Each side brush of a robot vacuum cleaner needs a hub that carries its bristles; 400,000 a year. It is a wearing part, changed by the user with a screwdriver.

Heights are above the floor, on the spindle's axis. The spindle comes down from above and ends at 7.2 mm. Its last 3 mm are a hexagon, 4.4 mm across flats, with a pilot for a 2.3 mm screw (head 4.4 x 1.9 mm) in its end. Around it the robot's underside, at 6 mm, has a round recess 34 mm across, whose roof is at 11 mm.

The bristles come as nylon tufts, 2.4 mm thick and 38 mm long, driven into blind holes. Their tips must sweep a circle of 46 mm radius and, if the floor were not there, hang 2 mm below it. It turns at 162 rpm; a jam can bring 80 mN m for a second. Hair must not reach the spindle.

Tufts driven into holes need a plastic that grips without splitting, so the hub is moulded in polypropylene and drilled afterwards.

The 46 mm circle puts the tufts' roots at radius 8 mm. From a height of 5.9 mm they slope down by 12°, which brings the free tips 38 x sin 12° = 8 mm lower, 2 mm under the floor. There are six. The outer wall leans by the same 12°, so the drill enters square to it. A 4 mm rib behind each hole gives the tuft its grip, while the rest is a cup with thin walls.

The cup, 28 mm across, opens upward and its rim stands inside the recess, 0.8 mm below the roof, so hair meets a skirt before the spindle.

A hexagonal socket with 0.1 mm of play takes the torque. In a jam, once the play is taken up, each flat is pressed near its corner, 1.18 mm off its middle, with 80 / 6 / 1.18 = 11.3 N. The screw only holds the hub up, its head sunk from below.

The part in CadQuery (millimetres):

```python
"""Brush hub. Moulded, then drilled for its tufts"""

import math
import cadquery as cq

THIN = 1.3
DRAFT = 1.0
RIB_DRAFT = 0.6
SLIP = 0.1
CLEAR = 2.7
TUFTS = 6
TUFT_D = 2.4
TUFT_SLOPE = 12
TUFT_ROOT = 8
TUFT_Z = 5.9
HUB_D, HUB_UNDER, HUB_SEAT, HUB_TOP, HEX_AF, HEX_L = 28, 2.4, 5.4, 10.2, 4.4, 3


def lean(height, degrees=DRAFT):
    return abs(height) * math.tan(math.radians(degrees))


def polar(radius, degrees, centre=(0, 0)):
    return centre[0] + radius * math.cos(math.radians(degrees)), centre[1] + radius * math.sin(math.radians(degrees))


def ribs(start, end, t, root, tip, draft=RIB_DRAFT):
    """Straight radial ribs between two radii, t thick at the tip."""
    grow = 2 * lean(tip - root, draft)
    return (
        cq.Workplane("XY", origin=(0, 0, root))
        .polarArray((start + end) / 2, 0, 360, TUFTS)
        .rect(end - start + grow, t + grow)
        .extrude(tip - root, taper=draft)
    )


def tuft_hole(k, length):
    """A drilled tuft hole with a pointed root; it runs out along the bristles."""
    return (
        cq.Workplane("XZ")
        .polyline([(-0.3 * TUFT_D, 0), (0, TUFT_D / 2), (length, TUFT_D / 2), (length, 0)])
        .close()
        .revolve(360, (0, 0), (1, 0))
        .rotate((0, 0, 0), (0, 1, 0), TUFT_SLOPE)
        .translate((TUFT_ROOT, 0, TUFT_Z))
        .rotate((0, 0, 0), (0, 0, 1), k * 360 / TUFTS)
    )


drilled = True

r, floor = HUB_D / 2, HUB_UNDER + 1.4
flare = lean(HUB_TOP - HUB_UNDER, TUFT_SLOPE)

hub = (
    cq.Workplane("XZ")
    .polyline([(0, HUB_UNDER), (r - flare, HUB_UNDER), (r, HUB_TOP), (r - THIN, HUB_TOP), (r - flare - THIN + 0.2, floor),
               (4.2, floor), (4.1, HUB_TOP), (0, HUB_TOP)])
    .close()
    .revolve(360, (0, 0), (0, 1))
    .edges("<Z")
    .fillet(0.8)
)
hub = hub.union(ribs(TUFT_ROOT - 1.8, r - flare, 4, floor, TUFT_Z + 2.1))

hex_corner = (HEX_AF + SLIP) / 2 / math.cos(math.radians(30))
hex_pocket = (
    cq.Workplane("XY", origin=(0, 0, HUB_TOP - HEX_L))
    .polyline([polar(hex_corner, k * 60) for k in range(6)])
    .close()
    .extrude(HEX_L)
)
socket = (
    cq.Workplane("XY", origin=(0, 0, HUB_UNDER))
    .circle(4.9 / 2 + lean(HUB_SEAT - HUB_UNDER))
    .extrude(HUB_SEAT - HUB_UNDER, taper=DRAFT)
)
bore = cq.Workplane("XY", origin=(0, 0, HUB_SEAT)).circle(CLEAR / 2).extrude(HUB_TOP - HUB_SEAT)
hub = hub.cut(hex_pocket).cut(socket).cut(bore)

for k in range(TUFTS if drilled else 0):
    hub = hub.cut(tuft_hole(k, r))

result = hub
```
